In each pole of a 63 A transfer switch, two sources feed one load. This conductor joins the load's bar to the two fixed contact tips, one for each source.
- The tips, 7 x 8 mm, sit on its front, centred 19 mm above and below the pole's middle.
- The load's bar, 12 mm wide, lies flat against its back from 1 mm below the middle to 7 mm above.
- Between the tips, the front also carries a steel strip for the arc.
- It goes in sideways, into a recess in the rear wall of the insulating housing's chamber, 13.5 mm deep and 47.4 mm long at the floor. The recess measures 1.13 mm from front to back and is open to the front, where the tips are. Its rear wall comes forward by 0.12 mm from the mouth to the floor. The wall behind takes the contact force of 40 N at the closed tip pair.
- Only one source is closed at a time. Fault: 10 kA for 30 ms.
- Four poles and 10,000 switches make 40,000 a year.

All the faces that this conductor joins are parallel, so it can be a flat strip without a bend or a hole. It is blanked from copper, tumbled and silvered, and the tips, steel strip and load bar are brazed on.

The section is 12 x 2 mm, the width of the load's bar, so the joint uses the bar's full width. One source at a time carries 63 / 24 = 2.6 A/mm². In a fault, 10,000 / 24 = 417 A/mm² for 30 ms warms the copper by about 27 K.

The load's bar meets it near the middle, so both sources have a similar short path.

It is 47 mm long. With the tips' outer edges 23 mm from the middle, 0.5 mm of copper remains beyond each. The housing's wall backs the strip, so 2 mm need not resist the contact force in bending. The corners have a 1 mm radius.

The part in CadQuery (millimetres):

```python
"""Contact bridge. Carries both fixed tips.

x = 0 and z = 0 are the pole's middle, with z upward. y = 0 is the panel
behind the switch, and the front with the tips faces -Y.
"""

import cadquery as cq

BAR_WIDE = 12
BAR_THICK = 2
CONTACT_Y = -73.5
BRIDGE_W = 23.5

result = (
    cq.Workplane("XY")
    .box(BAR_WIDE, BAR_THICK, 2 * BRIDGE_W)
    .edges("|Y")
    .fillet(1)
    .translate((0, CONTACT_Y, 0))
)
```
